- A motor rotor needs metal at each end that can be drilled away to balance it: at least 30 g mm of correction per end.
- Shaft: 28.04 js6, steel.
- Next to it: the end of an iron yoke 50 across its flats, with magnets round it out to radius 30. The part must not short their field from pole to pole.
- Room: up to 5 mm along the shaft, and inside radius 30.
- It turns at up to 5000 rpm and warms by about 70 K.
- 16,000 a year, two to a rotor.

The ring touches the magnets' ends, so steel would carry flux from pole to pole. Brass C260 doesn't, and it is dense, which makes each drilled hole count.

It is 56 across and 3 thick. A flat-bottomed 5 mm hole 2 deep at radius 23 removes 0.33 g, or 7.7 g mm. It takes an end mill or a flat drill: an ordinary 118° point stands 1.5 further in, and would go through the ring into the yoke. Five of them side by side give about 36 g mm, above the 30 asked.

A flat ring is blanked in one stroke. The bore is then cut to 28 H7, with a 0.4 lead-in on one side for pressing it on.

The fit is 0.0125 to 0.047 mm tight. Brass outgrows the steel shaft by about 0.016 over 70 K, so the loosest ring would come free. I therefore also bond it to the yoke, over its flat face.

The part in CadQuery (millimetres):

```python
"""Balance ring."""

import cadquery as cq

EDGE = 0.4  # chamfer of small seats
ROTOR_SEAT = 28
BALANCE_OD, BALANCE_T = 56, 3


result = (
    cq.Workplane("XY")
    .circle(BALANCE_OD / 2)
    .circle(ROTOR_SEAT / 2)
    .extrude(BALANCE_T)
    .faces(">Z")
    .edges(cq.selectors.RadiusNthSelector(0))
    .chamfer(EDGE)
)
```
